Two angular contact bearings carry the thrust of a screw, and their outer rings must be clamped into their block. Datum: the block's rear face and the screw axis.

- The outer rings, 32 mm across, end 1.5 mm below the datum, or up to 2 mm with narrow rings.
- The block has four M4 threads on a 39 mm circle, at 0, 90, 180 and 270°.
- Four M5 nuts, 8 mm across flats, lie on a 40 mm square and need a socket.
- The part passes through a 47 mm bore.
- A turning collar, 18 mm across, extends 5 mm behind the rings; a 22 mm lock nut follows it.
- A shaft seal 18 x 26 x 4 mm must run on the collar, to keep grease in and belt dust out.
- A pulley turns 10.5 mm behind the datum.
- Thrust on the rings: 1,500 N, 4,070 N in a stall.
- 400 a year.

The clamp must reach the rings before it reaches the block. A nose of 31.92 mm, 2.5 mm long, therefore holds the flange 1 mm off the block, and still 0.5 mm with the narrowest rings. I turn it from free-cutting steel, with nose and seal seat in one chucking so that the seal runs true.

The flange is 46 mm across and 4 mm thick. Four M4 screws at 2 N m pull about 2,500 N each, 10 kN together against the 4,070 N stall. Their heads end 1.5 mm short of the pulley.

The seal sits in a 26 mm seat, 4.5 mm deep. Behind it the bore narrows to 23 mm, which backs the seal and clears the lock nut by 0.5 mm all round. Four flats, 42 mm across and turned 45° from the screws, give the socket 2.7 mm beside each nut's corners.

The model, in build123d:

```python
"""Bearing retainer. z = 0 is the nose's end on the outer rings, 1.5 mm below the block's rear face; z points to the rear."""

import math
from build123d import *

LEAD_IN = 0.5  # chamfer on bores, spigots and shaft ends
EDGE_BREAK = 0.3
FIT = 0.04  # clearance of the nose on each side, so taken twice off its diameter
CLEARANCE = {3: 3.4, 4: 4.5, 5: 5.5}
BEARING_D = 32
BEARING_SINK = 1.5  # the outer rings end this far below the block's rear face
DUST_SEAL_D = 26
DUST_SEAL_ROOM = 4.5
RETAINER_D, RETAINER_T, RETAINER_BORE = 46, 4, 23
RETAINER_FLATS = 42  # leave room for a socket on the M5 nuts
RETAINER_GAP = 1  # to the block: it still clamps when both outer rings are 0.25 under their width
RETAINER_M = 4
RETAINER_PCD = 39


def polar(radius, degrees):
    return radius * math.cos(math.radians(degrees)), radius * math.sin(math.radians(degrees))


RETAINER_HOLES = [polar(RETAINER_PCD / 2, angle) for angle in range(0, 360, 90)]


def half_section(*points):
    """The sketch to revolve about z, through (diameter, z) points."""
    with BuildSketch(Plane.XZ) as section:
        with BuildLine():
            Polyline(*[(d / 2, z) for d, z in points], close=True)
        make_face()
    return section.sketch


def shaft_line(d, z0, z1, front=0.0, rear=0.0):
    """(diameter, z) points along a shaft, with a chamfer at either end."""
    return [(d - 2 * front, z0)] * bool(front) + [(d, z0 + front), (d, z1 - rear)] + [(d - 2 * rear, z1)] * bool(rear)


def bore_line(d, z0, z1, front=0.0, rear=0.0):
    """The same along a bore."""
    return [(d + 2 * front, z0)] * bool(front) + [(d, z0 + front), (d, z1 - rear)] + [(d + 2 * rear, z1)] * bool(rear)


def on_face(points, z, front=False):
    """Places for holes in a face at z that looks to the rear, or to the front."""
    return [Location((x, y, z), (180 * front, 0, 0)) for x, y in points]


def turned(outside, inside):
    return half_section(*outside, *inside[::-1])


RETAINER_NOSE = BEARING_SINK + RETAINER_GAP
RETAINER_L = RETAINER_NOSE + RETAINER_T
RETAINER_OUTSIDE = [*shaft_line(BEARING_D - 2 * FIT, 0, RETAINER_NOSE, front=LEAD_IN), *shaft_line(RETAINER_D, RETAINER_NOSE, RETAINER_L, EDGE_BREAK, EDGE_BREAK)]
RETAINER_INSIDE = [*bore_line(DUST_SEAL_D, 0, DUST_SEAL_ROOM, front=LEAD_IN), *bore_line(RETAINER_BORE, DUST_SEAL_ROOM, RETAINER_L, rear=EDGE_BREAK)]

with BuildPart() as retainer:
    revolve(turned(RETAINER_OUTSIDE, RETAINER_INSIDE), Axis.Z)
    with Locations(*on_face(RETAINER_HOLES, RETAINER_L)):
        Hole(CLEARANCE[RETAINER_M] / 2)
    with BuildSketch():
        with PolarLocations(RETAINER_FLATS / 2, 4, start_angle=45):
            Rectangle(RETAINER_D, RETAINER_D, align=(Align.MIN, Align.CENTER))
    extrude(amount=RETAINER_L, mode=Mode.SUBTRACT)

result = retainer.part
```
